- Links a micro servo's output shaft to its angle sensor without play, whatever angle the two happen to have at assembly. The zero is set afterwards.
- z = 0 is the mouth of the socket in the output shaft; mm.
- Socket: bronze, hexagon 2.5 across flats down to z 2.2, then round, 2.5 across, to a flat floor at z 3.0.
- Sensor shaft: hardened steel, 1.5 across, its end touching the floor. The last 2.0 is knurled with 12 teeth, 1.3 at the roots.
- Load: in torque, only friction on the sensor's shaft. The sensor shaft also guides the output shaft, so a stall puts about 26 N sideways on it, at its bearing at z -5.6. Axial pushes go from shaft to floor.
- Some grease; indoors.
- Quantity: 200,000 a year.

No play on either side means a press fit in both, and something has to give between bronze and hard steel. Soft moulded PA6 does that, and the small torque lets it. A stall also bends the joint by 26 x 7.1 = 185 N mm, near what 3 mm of nylon bears; that is to be tested.

Outside it is a hexagon 2.55 mm across flats, 0.05 mm tight in the socket. Its corners are cut back to 2.8 mm, while the socket's reach 2.89 mm, so displaced nylon has somewhere to go. Above 2.2 mm it becomes a round nose of 2.53 mm that fills the socket down to the floor.

The hole is round, so the shaft enters at any angle. Its first 1.0 mm is 1.48 mm wide and centres the shaft. The remaining 2.0 mm is 1.42 mm, and there the knurl cuts its own grip. The hole goes right through, so the steel shaft reaches the floor and no push rests on the plastic.

CAD program (OpenSCAD, mm):

```openscad
// Sensor coupling. A hexagon with its corners off, which leaves room for what the press displaces. Its round nose goes in to the socket's floor.

$fn = 96;

LEAD_IN = 0.15;
RUNNING_PLAY = 0.02;  // no play here: the hole's mouth is this much narrower than the shaft
SOCKET_AF = 2.5;
SOCKET_DEPTH = 3.0;
CHIP_ROOM = 0.8;
COUPLING_PRESS = 0.05;
NOSE_PRESS = 0.03;
COUPLING_CORNERS = 2.8;
POT_SHAFT_D = 1.5;
KNURL_L = 2.0;
KNURL_BITE = 0.08;
eps = 0.01;

module hexagon(across) {
    circle(r = across / sqrt(3), $fn = 6);
}

// A cylinder with its top edge chamfered.
module chamfered_cylinder(r, h, c) {
    rotate_extrude()
        polygon([[0, 0], [r, 0], [r, h - c], [r - c, h], [0, h]]);
}

// Round, so that the sensor's shaft enters at any angle: a close mouth, then the length that the knurl bites.
module coupling_hole() {
    mouth = SOCKET_DEPTH - KNURL_L;
    d = POT_SHAFT_D - RUNNING_PLAY;
    translate([0, 0, -eps]) {
        cylinder(d = POT_SHAFT_D - KNURL_BITE, h = SOCKET_DEPTH + 2 * eps);
        cylinder(d = d, h = mouth + eps);
        cylinder(r1 = d / 2 + LEAD_IN + eps, r2 = d / 2, h = LEAD_IN + eps);
    }
}

module coupling() {
    difference() {
        intersection() {
            union() {
                chamfered_cylinder(COUPLING_CORNERS / 2, SOCKET_DEPTH - CHIP_ROOM, LEAD_IN);
                chamfered_cylinder((SOCKET_AF + NOSE_PRESS) / 2, SOCKET_DEPTH, 2 * LEAD_IN);
            }
            translate([0, 0, -eps])
                linear_extrude(SOCKET_DEPTH + 2 * eps)
                    hexagon(SOCKET_AF + COUPLING_PRESS);
        }
        coupling_hole();
    }
}

coupling();
```
